- An oven door has a window of 374 × 320 with corners of R20. A clear guard pane behind it keeps hands off the hot glass further in. This part holds the pane against a soft seal.
- Datum: the window's middle, on the inside face of the door's sheet.
- The pane is 400 wide, 408 high and 4 thick. The seal under it is 3 thick and should be squeezed to 2.
- Four posts of 10 mm stand at x ±190, y ±211; their shoulders, 17 across flats, can clamp something down at a height of 7.
- Four M5 studs stand at x ±207, y 0 and at x 0, y ±211, with spacers that end at a height of 6.
- The hot glass and its clamps come as near as 14.5 mm to the door's sheet.
- A hand may push the pane inward with 100 N.
- 1,000 a year.

Seal and pane together should be 6 mm high, so the frame is a shallow tray that sets this height itself. It is 1 mm DC01, with four flanges 7 mm deep overall that stand on the door's sheet. Tightening the nuts then can't crush the seal further.

Outside it measures 430 × 450, which takes in all eight fixing points. The opening is 380 × 326, 3 mm larger than the window on each side, so the frame doesn't show from straight in front. It still laps the pane by 10 mm at the sides and 41 mm at top and bottom.

The side borders are only 25 mm wide; their flanges make them stiff enough to take a push on the pane between fixings. Holes of 11 mm pass the posts, and holes of 6 mm the M5 studs.

Laser cutting and four simple folds suit 1,000 a year. The corners stay open, since nothing needs them closed, and powder coat protects the steel.

The model, in build123d:

```python
"""Guard frame. Its face toward the hot glass is z = 0; the door's sheet, with the brief's datum, lies at z = -7."""

from build123d import *

WIDE_CLEARANCE = {3: 4, 3.5: 4.5, 4: 5, 5: 6, 6: 7}  # where a folded piece is set true before its screws are tightened
SKIN_T = 1
CORNER_GAP = 0.2
WINDOW_W, WINDOW_H, WINDOW_R = 374, 320, 20
GUARD_T = 4
GUARD_SEAL_T, GUARD_SEAL_SQUEEZE, GUARD_SEAL_W = 3, 1, 6
GUARD_FRAME_W = 430
GUARD_FRAME_H = 450
GUARD_STUD_PITCH = 414
GUARD_FRAME_D = GUARD_SEAL_T - GUARD_SEAL_SQUEEZE + GUARD_T + SKIN_T
ROD_PITCH = (380, 422)
ROD_D = 10
DOOR_STUD = (5, 12)
BELOW = (Align.CENTER, Align.CENTER, Align.MAX)
CUT = Mode.SUBTRACT


def row(middle, pitch, count=2):
    return [middle + pitch * (k - (count - 1) / 2) for k in range(count)]


def corners(pitches, middle=(0, 0)):
    return [(u, v) for v in row(middle[1], pitches[1]) for u in row(middle[0], pitches[0])]


GUARD_STUDS = [(x, 0) for x in row(0, GUARD_STUD_PITCH)] + [(0, y) for y in row(0, ROD_PITCH[1])]  # between the rods


def folded(points, t, r=None):
    """The section of a sheet folded along these corners of its middle plane; inside radius r, or one thickness."""
    with BuildSketch() as section:
        with BuildLine():
            FilletPolyline(*points, radius=(r or t) + t / 2)
        trace(line_width=t)
    return section.sketch


def channel(width, depth, t, lip=0):
    """A U with its back on the x axis and its legs toward -y, turned inward by lip."""
    x, y = (width - t) / 2, -t / 2
    leg = [(x, y), (x, t / 2 - depth), (width / 2 - lip, t / 2 - depth)] if lip else [(x, y), (x, -depth)]
    return folded([(-u, v) for u, v in reversed(leg)] + leg, t)


def pan(w, h, depth, t, lips=(0, 0), end_depth=None, closed=True):
    """A tray folded from one sheet, its outer face on z = 0 and four flanges toward -z. lips: on the sides and on the ends."""
    bend = 2 * t
    with BuildPart() as tray:
        extrude(Plane.XZ * channel(w, depth, t, lips[0]), h / 2 - bend, both=True)
        extrude(Plane.YZ * channel(h, end_depth or depth, t, lips[1]), w / 2 - bend, both=True)
        if closed:  # the flanges run on past their bends and meet at the corners
            with Locations([(x, 0, -bend) for x in row(0, w - t)]):
                Box(t, h, depth - bend - (bend if lips[0] else 0), align=BELOW)
            with Locations([(0, y, -bend) for y in row(0, h - t)]):
                Box(w - 2 * (t + CORNER_GAP), t, depth - bend - (bend if lips[1] else 0), align=BELOW)
    return tray.part


with BuildPart() as frame:
    add(pan(GUARD_FRAME_W, GUARD_FRAME_H, GUARD_FRAME_D, SKIN_T, closed=False))
    with BuildSketch():
        RectangleRounded(WINDOW_W + GUARD_SEAL_W, WINDOW_H + GUARD_SEAL_W, WINDOW_R + GUARD_SEAL_W / 2)
        with Locations(*corners(ROD_PITCH)):
            Circle(ROD_D / 2 + 0.5)
        with Locations(*GUARD_STUDS):
            Circle(WIDE_CLEARANCE[DOOR_STUD[0]] / 2)
    extrude(amount=-SKIN_T, mode=CUT)

result = frame.part
```
